An obstacle-sensor board has to stand upright on a flat metal roof at the front of a teaching robot. Design the bracket between the two.

Datum: the roof's top face, on the centreline, directly below the sensor board's back face; y rearward, z up, mm.

The roof is 43 wide, with M3 threads at x ±16, y 6.9. The board's back lies in the plane y 0, and M3 screws come through it from the front at x ±15, z 8.5. They need threads to go into. From z 17 upwards the board's back is full of solder pins and a connector, so keep below that.

A thrown bag or a wall hits the sensors with 30 N, backwards, at z 23. We build 3,000 a year, for indoor use.

A plain angle is enough: 1.5 mm aluminium 5052-H32, 40 mm wide, laser-cut and folded once. Its upright is 13.5 mm high and ends 3.5 mm below the board's pins. The foot runs back 11.9 mm under two screws.

The upright takes two clinch nuts, pressed in from behind, because 1.5 mm of aluminium gives an M3 screw only three turns of thread. They go in after anodising, so nothing needs masking. The holes are drilled in a jig after the fold, so their distance from the corner does not depend on the bend. The foot's are 3.4 mm.

The clinch nuts set the upright's height. Their maker asks for at least 4.8 mm from centre to edge, and they have 5. An upright of 13 mm would leave them 4.5, and pressing them in could bulge the edge.

The row of holes at z 8.5, which includes a 5 mm hole in the middle and two spare ones, is the weakest section, with 19.8 mm of metal left. There 30 N × 14.5 mm / 7.4 mm³ gives 59 MPa. The alloy yields at about 160, so 1.5 mm holds.

The model, in build123d:

```python
"""Head bracket. Its origin is the middle of its outer corner."""

from build123d import *

SHEET, BEND_R = 1.5, 1.5
BEND_ZONE = SHEET + BEND_R
M3_LOOSE = 3.4
CORNER_R = 2
CLINCH_D = 4.2  # PEM S-M3 nut
CARRIER_Z = 74.5
BRACKET_Y, BRACKET_HALF, BRACKET_END, BRACKET_SCREW = -83.4, 20, -71.5, (16, -76.5)
BRACKET_TOP = 88  # 5 above the clinch nuts' centres, which need 4.8
HEAD_SCREW_X, HEAD_SCREW_Z, SPARE_HOLE_X, CENTRE_HOLE_D = 15, 83, 6.5, 5
SIDES = (1, -1)
Z = Vector(0, 0, 1)


def both(points):
    """The points and their twins on the other side."""
    return [(side * p[0], *p[1:]) for p in points for side in SIDES]


def outline(corners):
    """A face through corners (x, y), rounded where a corner is (x, y, radius)."""
    points = [c[:2] for c in corners]
    if sum(a[0] * b[1] - a[1] * b[0] for a, b in zip(points, points[1:] + points[:1])) < 0:
        points.reverse()
    with BuildSketch(mode=Mode.PRIVATE) as face:
        Polygon(*points, align=None)
        for x, y, radius in [c for c in corners if len(c) > 2]:
            fillet(face.vertices().sort_by_distance((x, y, 0))[0], radius)
    return face.sketch


def folded(path):
    """The section of a folded sheet: path is one face, and the metal lies to its right."""
    points = [Vector(p) for p in path]
    ways = [(b - a).normalized() for a, b in zip(points, points[1:])]
    face, back = [], []
    for point, before, after in zip(points, ways[:1] + ways, ways + ways[-1:]):
        behind = point + (before + after).cross(Z) * SHEET / (1 + before.dot(after))
        turn = before.cross(after).Z
        radii = [(), ()] if abs(turn) < 1e-6 else [(BEND_R,), (BEND_ZONE,)][:: 1 if turn > 0 else -1]
        face.append((point.X, point.Y, *radii[0]))
        back.append((behind.X, behind.Y, *radii[1]))
    return outline(face + back[::-1])


with BuildPart() as bracket:
    with BuildSketch(Plane.YZ):
        add(folded([(BRACKET_END - BRACKET_Y, 0), (0, 0), (0, BRACKET_TOP - CARRIER_Z)]))
    extrude(amount=BRACKET_HALF, both=True)
    fillet(bracket.edges().filter_by(Axis.Z).group_by(Axis.Y)[-1] + bracket.edges().filter_by(Axis.Y).group_by(Axis.Z)[-1], CORNER_R)
    with BuildSketch(Plane.XZ):
        with Locations((0, HEAD_SCREW_Z - CARRIER_Z)):
            Circle(CENTRE_HOLE_D / 2)
            with GridLocations(2 * SPARE_HOLE_X, 1, 2, 1):
                Circle(M3_LOOSE / 2)
            with GridLocations(2 * HEAD_SCREW_X, 1, 2, 1):
                Circle(CLINCH_D / 2)
    extrude(amount=-SHEET, mode=Mode.SUBTRACT)
    with BuildSketch():
        with Locations(*both([(BRACKET_SCREW[0], BRACKET_SCREW[1] - BRACKET_Y)])):
            Circle(M3_LOOSE / 2)
    extrude(amount=SHEET, mode=Mode.SUBTRACT)

result = bracket.part
```
